Upper of two plates that clamp the six arms of a camera aircraft. Datum: hub centre, nose toward −x. 30 a year.
- Arm clamps beneath, 38 mm wide and 8 mm thick, at radii 53 and 102 mm on 30°, 90° to 330°; M3 bolts 15 mm either side of each arm.
- Full thrust pushes up with 142 N at an outer clamp.
- Two packs, 138 mm along x and 46 mm wide, at y ±59.5, 1.6 mm above the plate.
- Circuit boards above and below: M3 on 63 x 38 mm.
- Damper necks, 7.5 mm, for 2 mm plate, at (−106, ±41) and (−84, 0).
- A cushioned cage's wall stands at x = −118.
- Flat leads pass at y = −31, x −23 to 21; four 4 mm wires at x = 35.5, y ±4.5 and ±12.
- Radios taped underneath send through it.

The plate has to be stiff, light and open to radio, which rules out metal: G10, 2 mm as the dampers ask, routed from sheet.

The outline follows the load. Ears as wide as the clamps, the front two merged into the nose, reach 113 mm, 7 mm past the outer clamps' faces. At the nose the edge is straight at x = −115, which leaves the cage 3 mm to move.

Eight of the inner clamp bolts lie under the packs. A cap head is 3 mm high and the gap is 1.6 mm, so these eight holes are countersunk at 90° for heads of 6.72 mm. The cone is 1.76 mm deep and nearly uses up the plate.

A 50 x 9 mm slot passes the flat leads and a 9 x 31 mm window the four pack wires. Between each arm's two clamps a 30 x 14 mm window takes out material, and five more lie between the arms.

CAD program (CadQuery, mm):

```python
"""Top plate."""

import math
import cadquery as cq

PLATE = 2
M3_CLEAR = 3.2
BOOM_ANGLES = [30 + 60 * k for k in range(6)]
GAP_ANGLES = [60 * k for k in range(6)]  # between the booms
CLAMP_W = 38
BOLT_Y = 15
INNER_CLAMP_R = 53
OUTER_CLAMP_R = 102
EAR_R, EAR_ROOT_R, EAR_ROOT_Y = 113, 101, 24
NOSE_X, NOSE_Y = -115, 49
GAP_WINDOW_R, GAP_WINDOW = 83, (16, 20)
BOOM_WINDOW_R, BOOM_WINDOW = 76, (30, 14)
PACK = (138, 46, 27)
PACK_Y = 59.5
SUNK_HEAD_D = 6.72  # ISO 10642 M3: the bolts under the packs lie flush
PACK_WINDOW_X, PACK_WINDOW = 36.5, (9, 31)
LEAD_WINDOW_Y, LEAD_WINDOW = -30, (50, 9)
BOARD_HOLES = (63, 38)
DAMPER_AT = [(-106, 41), (-106, -41), (-84, 0)]
DAMPER_NECK = 7.5


def polar(r, angle, across=0):
    c, s = math.cos(math.radians(angle)), math.sin(math.radians(angle))
    return (r * c - across * s, r * s + across * c)


def rounded(corners):
    """A polygonal plate with round corners: (x, y, its own radius)."""
    plate = cq.Workplane("XY").polyline([c[:2] for c in corners]).close().extrude(PLATE)
    for radius in sorted({c[2] for c in corners}):
        points = [c[:2] for c in corners if c[2] == radius]
        plate = (
            plate.edges("|Z")
            .filter(lambda e: any(math.dist(e.Center().toTuple()[:2], pt) < 0.01 for pt in points))
            .fillet(radius)
        )
    return plate


def window(size, radius, x):
    return cq.Workplane("XY").center(x, 0).rect(*size).extrude(PLATE).edges("|Z").fillet(radius)


def hub_outline():
    corners = []
    for a in BOOM_ANGLES:
        ear = [
            (*polar(r, a, y), radius)
            for r, y, radius in (
                (EAR_ROOT_R, -EAR_ROOT_Y, 10),
                (EAR_R, -CLAMP_W / 2, 4),
                (EAR_R, CLAMP_W / 2, 4),
                (EAR_ROOT_R, EAR_ROOT_Y, 10),
            )
        ]
        if a == 150:
            ear[2:] = [(*polar(EAR_R, a, 3), 4), (NOSE_X, NOSE_Y, 7)]
        if a == 210:
            ear[:2] = [(NOSE_X, -NOSE_Y, 7), (*polar(EAR_R, a, -3), 4)]
        corners += ear
    return rounded(corners)


INNER_BOLTS = [polar(INNER_CLAMP_R, a, y) for a in BOOM_ANGLES for y in (-BOLT_Y, BOLT_Y)]
OUTER_BOLTS = [polar(OUTER_CLAMP_R, a, y) for a in BOOM_ANGLES for y in (-BOLT_Y, BOLT_Y)]
SUNK_BOLTS = [(x, y) for x, y in INNER_BOLTS if abs(y) > PACK_Y - PACK[1] / 2]

plate = hub_outline()
for a in BOOM_ANGLES:
    plate = plate.cut(window(BOOM_WINDOW, 5, BOOM_WINDOW_R).rotate((0, 0, 0), (0, 0, 1), a))
for a in GAP_ANGLES:
    if a != 180:
        plate = plate.cut(window(GAP_WINDOW, 4, GAP_WINDOW_R).rotate((0, 0, 0), (0, 0, 1), a))
plate = plate.cut(window(PACK_WINDOW, 4, PACK_WINDOW_X))

result = (
    plate.faces(">Z")
    .workplane(origin=(0, 0, PLATE))
    .pushPoints([(0, LEAD_WINDOW_Y)])
    .slot2D(*LEAD_WINDOW)
    .cutThruAll()
    .pushPoints([pt for pt in INNER_BOLTS if pt not in SUNK_BOLTS] + OUTER_BOLTS)
    .hole(M3_CLEAR)
    .rarray(*BOARD_HOLES, 2, 2)
    .hole(M3_CLEAR)
    .pushPoints(DAMPER_AT)
    .hole(DAMPER_NECK)
    .pushPoints(SUNK_BOLTS)
    .cskHole(M3_CLEAR, SUNK_HEAD_D, 90)
)
```
